- Closes the top of a small suction fan's impeller, so that air can't spill over the blades.
- Datum: the blades' top edges, on the fan's axis; heights upward.
- Impeller: ABS, 55 mm across, with seven blades that start at a 12 mm radius. From the top of each blade rises a peg, 1.4 mm thick and 1.2 mm high, at a radius of 20.1 mm, evenly spaced. The joint is permanent.
- Fixed cover above: from height 2.0 to 4.0, with an opening of 27.4 mm. Air comes in through it.
- Turns at 18,000 rpm. The finished impeller is balanced afterwards, so the shroud must start close to true.
- It must not touch the cover, yet little air may leak back between them.
- 100,000 a year.

At 18,000 rpm the rim moves at 52 m/s. The hoop stress is about density × speed², 1,050 × 52² = 2.8 MPa, so strength isn't the issue; running true and leakage are.

The shroud is a flat ring, 55 mm outside and 24 mm inside, 1.2 mm thick, in the impeller's own ABS so that the two weld. Seven holes of 1.44 mm fit the blades' pegs with 0.02 mm all round. They centre the ring before the weld, which keeps the later balancing small.

A collar round the eye rises 2.8 mm, to the top of the fixed cover. It runs in the cover's opening with a gap of about 0.5 mm, 2 mm long. Air that wants to leak back from the rim to the inlet has to pass that narrow ring. The flat part stays 0.8 mm under the cover. Everything draws along one axis, so the mould needs no slides.

The model, in OpenSCAD:

```openscad
// Impeller shroud, on the fan's axis. z = 0 is the underside of the fan's housing, the scroll; the blades' top edges, the brief's datum, are at z = 12.1.

$fn = 96;
eps = 0.01;

IMPELLER_D = 55;
IMPELLER_Z = 4.9;  // the height of the impeller's plate above z = 0
IMPELLER_PLATE = 1.2;
BLADE_HIGH = 6;
BLADES = 7;
EYE_D = 24;
BLADE_PEG = 1.4;
SCROLL_HIGH = 14.1;
SCROLL_PLATE = 2;

function polar(r, angle) = r * [cos(angle), sin(angle)];

SHROUD_Z = IMPELLER_Z + IMPELLER_PLATE + BLADE_HIGH;
IMPELLER_TOP = SHROUD_Z + IMPELLER_PLATE;
DUCT_Z = SCROLL_HIGH + SCROLL_PLATE;

// Middle of the arc of radius r from a to b, bulging to the left of the chord.
function arc_middle(a, b, r) =
    let (chord = b - a,
         length = norm(chord),
         sagitta = r - sqrt(r * r - length * length / 4))
    (a + b) / 2 + sagitta / length * [-chord[1], chord[0]];

blade_middle = arc_middle(polar(EYE_D / 2, 0), polar(IMPELLER_D / 2 - 0.8, -62), 19);

module blade_pegs() {
    for (k = [0 : BLADES - 1])
        rotate(k * 360 / BLADES)
            translate(blade_middle)
                children();
}

// Flat ring with a collar around the eye, drafted by 1 degree inside and out.
module shroud() {
    eye_r = EYE_D / 2;
    collar_r = eye_r + 1.2;
    inset = (DUCT_Z - IMPELLER_TOP) * tan(1);

    rotate_extrude()
        polygon([
            [eye_r, SHROUD_Z],
            [IMPELLER_D / 2, SHROUD_Z],
            [IMPELLER_D / 2, IMPELLER_TOP],
            [collar_r, IMPELLER_TOP],
            [collar_r - inset, DUCT_Z],
            [eye_r + inset, DUCT_Z],
            [eye_r, IMPELLER_TOP]
        ]);
}

difference() {
    shroud();

    // Short holes, on straight core pins.
    blade_pegs()
        translate([0, 0, SHROUD_Z - eps])
            cylinder(d = BLADE_PEG + 0.04, h = IMPELLER_PLATE + 2 * eps);
}
```
